A rubber track with 44 links of 60 mm pitch needs a toothed wheel to drive it. Datum: the wheel's axis.

- The track's body is 14 mm thick, with the pitch measured at its middle. Its holes are 30 mm long and 18 mm wide. Guide lugs leave a 20 mm gap along the centre.
- The track also runs round two end rollers of 78 mm radius, both 190 mm below the axis. One is 695 mm ahead, the other 310 mm behind and adjustable by 16 mm each way.
- The wheel sits on a 60 mm spigot, against a 120 mm flange with four M10 threads on a 100 mm circle.
- The shaft gives up to 300 N m. At 100 rpm the track must do at least 3.5 km/h.
- Grit and mud, with no lubrication.
- 600 a year.

Eleven teeth put the track's middle at 11 × 60 / 2π = 105 mm, so the seat under the 14 mm body is at 98 mm. The loop round all three wheels then measures 44 × 60 = 2,640 mm with the adjuster near mid-travel, and 100 rpm gives 3.96 km/h.

The track wraps only about 52 degrees, so one tooth may take the full 300 / 0.105 = 2.9 kN. On a foot of 25 × 15 mm that bends it with about 12 MPa. Wear governs, not strength, so the wheel is laser-cut from C45 plate and hardened to 45 HRC.

The 15 mm thickness leaves 1.5 mm a side in the track's holes and 2.5 mm to the guide lugs. Teeth taper from 25 mm at the foot to 14 mm at the tip, so they enter the 30 mm holes freely. Four 36 mm holes between the bolt holes take out 0.5 kg.

CAD program (CadQuery, mm):

```python
"""Sprocket."""

import math
import cadquery as cq

CLEAR = {5: 5.5, 6: 6.6, 8: 9, 10: 11, 12: 13.5, 14: 15.5, 16: 17.5}
TRACK_PITCH = 60
CARCASS = 14
SPROCKET_T = 15
TEETH = 11
SPROCKET_R = round(TEETH * TRACK_PITCH / math.tau - CARCASS / 2)
SPROCKET_PCD = 100
SPROCKET_PILOT = 60


def make_sprocket():
    tooth = (
        cq.Workplane("XY")
        .polyline([(-3, -14), (13, -7), (13, 7), (-3, 14)])
        .close()
        .extrude(SPROCKET_T)
        .edges("|Z")
        .edges(">X")
        .fillet(4)
        .translate((SPROCKET_R, 0, 0))
    )
    sprocket = cq.Workplane("XY").circle(SPROCKET_R).extrude(SPROCKET_T)
    for k in range(TEETH):
        sprocket = sprocket.union(tooth.rotate((0, 0, 0), (0, 0, 1), 360 * k / TEETH))
    return (
        sprocket.faces(">Z")
        .workplane(origin=(0, 0, 0))
        .hole(SPROCKET_PILOT + 0.3)
        .polarArray(SPROCKET_PCD / 2, 45, 360, 4)
        .hole(CLEAR[10])
        .polarArray(126 / 2, 0, 360, 4)
        .hole(36)
    )


result = make_sprocket()
```
